Behind each front rack post, a slide rail needs a solid end that holds its locating pins, its latch and the server's thumb screw. Datum: post face (x back), centre line (y), rail's back (z outward).

- Bracket plate: outer face at z 2, 2 mm thick.
- Two pins at y ±15.9, z 11.05, with 5 mm shanks that step to 4 mm tails at x 11.8. A 9 mm sleeve slides on each through the front, with a 6.5 mm spring behind.
- M5 thumb screw midway between the pins, entering 4.5 mm.
- Latch: 4 mm pivot at x 25, z 8.5, through a fork 15.6 mm wide. Its cheeks, 41.3 mm apart inside, start at x 2.8 and take the push of a closing server. Opened 11 degrees, their heels must stop at x 15, z 4.
- The latch spring leans on the back at y 5, z 15.

Each pin brings up to 232 N. Height limit 44.45 mm. Yearly need: 100,000.

So many faces at fixed places in one small block call for a zinc die casting. It has 1 degree of draft and one slide for the holes in its face; the thread, pivot hole and pin holes are drilled afterwards, and it is passivated blue.

The block is 16 mm long and hollow. A 2.5 mm face, 44.2 mm wide, guides the sleeves in 9.15 mm holes, where 232 N on 2.5 x 9 mm makes 10 MPa. A 4 mm back wall takes the riveted pin tails. Two side walls and a roof tie the two together, and between them an 8 mm boss gives the M5 thread the whole 16 mm.

The body behind the face is only 40.8 mm wide, so the latch's cheeks fit beside it and the face can push on them directly. Two ears, 2.5 mm thick and 16.4 mm apart, carry the pivot. Lugs with their front at x 15 stop the latch's heels. Two cast 3.5 mm pegs pass through the bracket and are riveted over, which saves screws.

The model, in CadQuery:

```python
"""Front seat.

x runs forward from the post's face and z from the rail's back into the rail, so the brief's x and z are negative here.
The pegs are drawn as riveted; they are cast straight, 3.5 mm thick and about 2.5 mm long.
"""

from math import radians, tan
import cadquery as cq

BRACKET_T = 2
COLUMNS = 465.1
CHASSIS_W = 424
THICKNESS = 9.5
PIN_Z = THICKNESS - (COLUMNS - CHASSIS_W) / 2
BRACKET_Z = -BRACKET_T
PIN_PITCH = 31.75
EAR_SCREW = 5
PINS = [(-PIN_PITCH / 2, PIN_Z), (PIN_PITCH / 2, PIN_Z)]
PIN_TAIL_D = 4
SLEEVE_HOLE = 9.15
SEAT_L = 16
SEAT_W = 40.8
FACE_W = 44.2
SEAT_Z = -17.3
SEAT_R = 3
FRONT_ROOF = 23
FACE_T, BACK_T, WALL, SIDE_Y, DRAFT = 2.5, 4, 1.5, 10.8, 1
PIVOT_X, PIVOT_Z, PIVOT_D, EAR_Y, EAR_T, EAR_R = -25, -8.5, 4, 8.2, 2.5, 4
BOSS_D, LUG_X, LUG_L, LUG_H = 8, -15, 2.5, 4
PEGS, PEG_D, PEG_SINK = [(BACK_T / 2 - SEAT_L, y) for y in (-12.5, 12.5)], 3.5, 0.8  # riveted over in the bracket


def lean(z):
    """How far the draft moves a wall of the seat at that height."""
    return (BRACKET_Z - z) * tan(radians(DRAFT))


def outline(corners):
    """Closed outline; a corner is (u, v) or (u, v, radius)."""
    shape = cq.Sketch().polygon([c[:2] for c in corners] + [corners[0][:2]])
    for u, v, radius in [c for c in corners if len(c) == 3]:
        shape = shape.reset().vertices(cq.selectors.NearestToPointSelector((u, v, 0))).fillet(radius)
    return shape.reset()


def drafted(x, length, width, height, ys=(0,)):
    """Drafted blocks hanging from the bracket, from x on, centred on each y."""
    base = cq.Plane(origin=(0, 0, BRACKET_Z), xDir=(1, 0, 0), normal=(0, 0, -1))
    return (
        cq.Workplane(base)
        .pushPoints([(x + length / 2, y) for y in ys])
        .rect(length, width)
        .extrude(height, taper=DRAFT)
    )


def seat_room():
    """The slab between the seat's face and its back wall."""
    return drafted(BACK_T - SEAT_L, SEAT_L - BACK_T - FACE_T, FACE_W + 10, BRACKET_Z - SEAT_Z)


def seat_block(roof):
    """The sleeves pass its face, the pins are riveted in its back wall, and a boss under its roof takes the thumb screw."""
    height = BRACKET_Z - SEAT_Z
    back = drafted(-SEAT_L, BACK_T + 1, SEAT_W, height).faces("<Z").edges("<Y or >Y").fillet(SEAT_R)
    face = drafted(-FACE_T - 1, FACE_T + 2, FACE_W, height).faces("<Z").edges("<Y or >Y").fillet(SEAT_R)
    face = face.cut(cq.Workplane("YZ").rect(2 * FACE_W, 2 * FACE_W).extrude(FACE_T))
    block = back.union(face).cut(seat_room())

    under, r = SEAT_Z + WALL, BOSS_D / 2
    half = [(roof / 2, SEAT_Z), (roof / 2, under), (SIDE_Y + lean(under), under, 0.4), (SIDE_Y, BRACKET_Z), (SIDE_Y - WALL, BRACKET_Z),
            (SIDE_Y - WALL - lean(under), under, 1), (r + 0.5, under, 1), (r, PIN_Z + r, r - 0.2)]
    middle = (
        cq.Workplane("YZ", origin=(1 - FACE_T, 0, 0))
        .placeSketch(outline(half + [(-y, *rest) for y, *rest in reversed(half)]))
        .extrude(FACE_T + BACK_T - SEAT_L - 1.2)
    )

    ear_y = EAR_Y + EAR_T / 2
    ears = (
        drafted(PIVOT_X - EAR_R, EAR_R - PIVOT_X - SEAT_L + 1, EAR_T, BRACKET_Z - PIVOT_Z + EAR_R, (-ear_y, ear_y))
        .faces("<Z").edges("<X").fillet(EAR_R - 0.2)
    )
    lug_y = FACE_W / 2 - LUG_L
    lugs = drafted(LUG_X - LUG_L, LUG_L, 2 * LUG_L, LUG_H, (-lug_y, lug_y))
    block = block.union(middle).union(ears).union(lugs)

    sleeves = cq.Workplane("YZ").pushPoints(PINS).circle(SLEEVE_HOLE / 2).extrude(-FACE_T - 1)
    screw = cq.Workplane("YZ").moveTo(0, PIN_Z).circle(EAR_SCREW / 2).extrude(-SEAT_L)
    tails = (
        cq.Workplane("YZ", origin=(-SEAT_L, 0, 0))
        .pushPoints(PINS)
        .circle(PIN_TAIL_D / 2 + 0.05)
        .extrude(1.5 * BACK_T, both=True)
    )
    pivot = (
        cq.Workplane("XZ")
        .moveTo(PIVOT_X, PIVOT_Z)
        .circle(PIVOT_D / 2 + 0.05)
        .extrude(SEAT_W / 2, both=True)
    )
    return block.cut(sleeves).cut(screw).cut(tails).cut(pivot)


def peg_corners():
    r = PEG_D / 2
    return [(0, BRACKET_Z), (r, BRACKET_Z), (r, -PEG_SINK - 0.05), (r + PEG_SINK - 0.1, -0.15), (r + PEG_SINK - 0.1, 0), (0, 0)]


roof = FRONT_ROOF

peg = cq.Workplane("XZ").polyline(peg_corners()).close().revolve(360, (0, 0, 0), (0, 1, 0))

result = seat_block(roof)
for x, y in PEGS:
    result = result.union(peg.translate((x, y, 0)))
```
